We need the catch that stops a winch's ratchet wheel. Take the wheel's axis as datum, x across and y up. The catch swings on a fixed 5 mm steel pin at x = 33, y = 20, between two faces 6.5 mm apart. The wheel is 4.76 mm thick, in the middle of that gap. It has 12 teeth with radial locking faces, flat from 26.3 to 28.1 mm radius, above roots at 25.5 mm; the caught tooth stands on the x axis and pushes in the +y direction. The push reaches 420 N when the winch's brake slips. A 6 mm wide leaf spring presses on the catch's outer side near x = 34, y = 10. In use it clicks over every tooth while the angler winds, wet with salt water and without oil. 12,000 a year.

Load should pull this catch in, never throw it out. The tooth pushes along a line about 27 mm from the axis, and the pivot is at 33 mm, so the push has a 6 mm lever that turns the nose towards the wheel. The spring only has to return it.

I mould it in 30% glass-filled nylon, which needs no oil and doesn't rust. It is 6 mm wide, which leaves 0.5 mm of side play and covers the whole tooth. On the pin, 420 N over 5 × 6 mm is 14 MPa. At the nose, where about 1.7 × 4.76 mm touches, it is some 52 MPa.

The nose has a 4 mm flat face, its inner corner rounded 0.7 mm to sit in the tooth's root. The eye is 10 mm across with a 5.2 mm hole, and a slot through the arm keeps the sections even for moulding.

The part in FreeCAD (millimetres):

```python
"""Pawl. The origin is on the pin's axis, which stands at PAWL_AT from the wheel's axis; x and y run as in the brief."""

from math import cos, radians, sin
import FreeCAD as App
import Part
from FreeCAD import Vector

RATCHET_ROOT = 25.5
PAWL_AT = (33, 20)
PAWL_R = 5
PAWL_W = 6
PAWL_PIN = (5, 20)
SLOT_L = 8
SLOT_W = 2.4


def polar(r, angle):
    return Vector(r * cos(radians(angle)), r * sin(radians(angle)), 0)


tip = Vector(RATCHET_ROOT + 0.1 - PAWL_AT[0], -PAWL_AT[1], 0)
outline = Part.makePolygon(
    [tip, tip + Vector(4, 0, 0), polar(PAWL_R, -24), polar(PAWL_R, 173), tip]
)
arm = Part.Face(outline).extrude(Vector(0, 0, PAWL_W))
pawl = Part.makeCylinder(PAWL_R, PAWL_W).fuse(arm).removeSplitter()
tip_edge = min(pawl.Edges, key=lambda e: e.CenterOfMass.x)
pawl = pawl.makeFillet(0.7, [tip_edge])

pin_hole = Part.makeCylinder(PAWL_PIN[0] / 2 + 0.1, PAWL_W)

r = SLOT_W / 2
x = SLOT_L / 2 - r
slot_wire = Part.Wire([
    Part.LineSegment(Vector(-x, -r, 0), Vector(x, -r, 0)).toShape(),
    Part.Arc(Vector(x, -r, 0), Vector(x + r, 0, 0), Vector(x, r, 0)).toShape(),
    Part.LineSegment(Vector(x, r, 0), Vector(-x, r, 0)).toShape(),
    Part.Arc(Vector(-x, r, 0), Vector(-x - r, 0, 0), Vector(-x, -r, 0)).toShape(),
])
slot = Part.Face(slot_wire).extrude(Vector(0, 0, PAWL_W))
slot.Placement = App.Placement(
    Vector(tip.x * 0.45 + 0.9, tip.y * 0.45, 0), App.Rotation(Vector(0, 0, 1), 75)
)

result = pawl.cut(pin_hole).cut(slot)
Part.show(result)
```
